In a shallow water tank the pumps' outlet has a strainer. The pumps may draw only from a channel under the floor, never from the water round the strainer. This part shuts the strainer off from the tank. Datum: the tank floor, on the outlet's axis.

- The strainer's rubber holder is 7.6 mm across and stands 2.2 mm above the floor.
- Water comes up from the channel through a 2 mm hole, 5.7 mm from the axis along −y.
- Two pegs, 1.7 mm across and 0.9 mm high, stand at (4.5, 4.5) and (−4.5, −4.5).
- The tank's ceiling is 5.5 mm above the floor.
- Suction inside reaches 12 kPa. The joint must be tight all round and is never opened.
- Cleaning fluid; 60,000 a year.

The part is a small closed bell, glued to the floor. Its foot is 16.5 mm across and 2 mm thick, wide enough to cover the riser and both pegs and still leave an unbroken rim of glue.

Inside, a room 9 mm across and 3.3 mm high clears the strainer's holder by 1.1 mm on top. A slot 2 mm wide and 1 mm high joins it to the riser. The slot runs to both sides of the room, and only one end is used.

The top ends at 5.2 mm, 0.3 mm under the ceiling. That leaves a 1.9 mm roof. The suction only presses the cap down: 12 kPa on its 9 mm room is under 1 N. Two 1.9 mm holes in the foot locate it on the pegs while the glue sets. The head is a hexagon, 12 mm across flats.

ABS is moulded, with the gate on the foot's rim, away from the glued face.

The model, in build123d:

```python
"""Strainer cap."""

from build123d import *

WALL, THIN, DRAFT = 2.5, 2, 0.6
CUT = Mode.SUBTRACT


def opposed(*spots):
    """The places, and the same again after half a turn about the cap's axis."""
    return [*spots, *[(-x, -y) for x, y in spots]]


RIM_TOP = 63
TANK_Z = 53
WATER_Z, LID_Z = TANK_Z + THIN, RIM_TOP - WALL
CAP_D = 16.5
CAP_PEGS = opposed((4.5, 4.5))
RISER_Y = -5.7
RISER_D = 2


def disc(d, at=((0, 0),)):
    with BuildSketch() as sketch:
        with Locations(*at):
            Circle(d / 2)
    return sketch.sketch


def oval(w, l, at=((0, 0),)):
    """Round-ended, w along x and l along y."""
    with BuildSketch() as sketch:
        with Locations(*at):
            SlotOverall(max(w, l), min(w, l), rotation=90 * (l > w))
    return sketch.sketch


def prism(sketch, z0, z1, mode=Mode.ADD):
    extrude(Pos(Z=z0) * sketch, z1 - z0, dir=(0, 0, 1), mode=mode)


def tapered(face, height, angle, root, tip):
    """A face drawn up from z = 0. With a root, it stands on a thin foot that sinks into the wall under it."""
    solid = Solid.extrude_taper(face, (0, 0, height), angle)
    if tip:
        solid = solid.fillet(tip, solid.faces().sort_by(Axis.Z)[-1].edges())
    if root:
        solid = solid.fuse(Solid.extrude(Face(face.outer_wire().offset_2d(root + 0.05, Kind.INTERSECTION)), (0, 0, -0.2))).solid()
        solid = solid.fillet(root, solid.faces().filter_by(Plane.XY).sort_by(Axis.Z)[1].inner_wires()[0].edges())
    return solid


def drafted(sketch, z0, z1, mode=Mode.ADD, angle=DRAFT, root=0, tip=0):
    """Extrudes a sketch from z0 to z1, narrowing toward z1 by the mould's draft. root: the fillet to the face that it stands on; tip: the radius round its far end."""
    solids = [tapered(f if f.normal_at().Z > 0 else -f, abs(z1 - z0), angle, root, tip) for f in sketch.faces()]
    return add([Pos(Z=z0) * (s if z1 > z0 else s.mirror(Plane.XY)) for s in solids], mode=mode)


with BuildPart() as cap:
    prism(disc(CAP_D), 0, 2)
    with BuildSketch() as head:
        RegularPolygon(6, 6, major_radius=False, rotation=30)
    drafted(head.sketch, 2, LID_Z - WATER_Z - 0.3)
    drafted(disc(9), 0, 3.3, CUT)
    prism(oval(RISER_D, RISER_D - 2 * RISER_Y) + disc(1.9, CAP_PEGS), 0, 1, CUT)  # the way in from the channel, and holes for the pegs; the rim is glued tight all round

result = cap.part
```
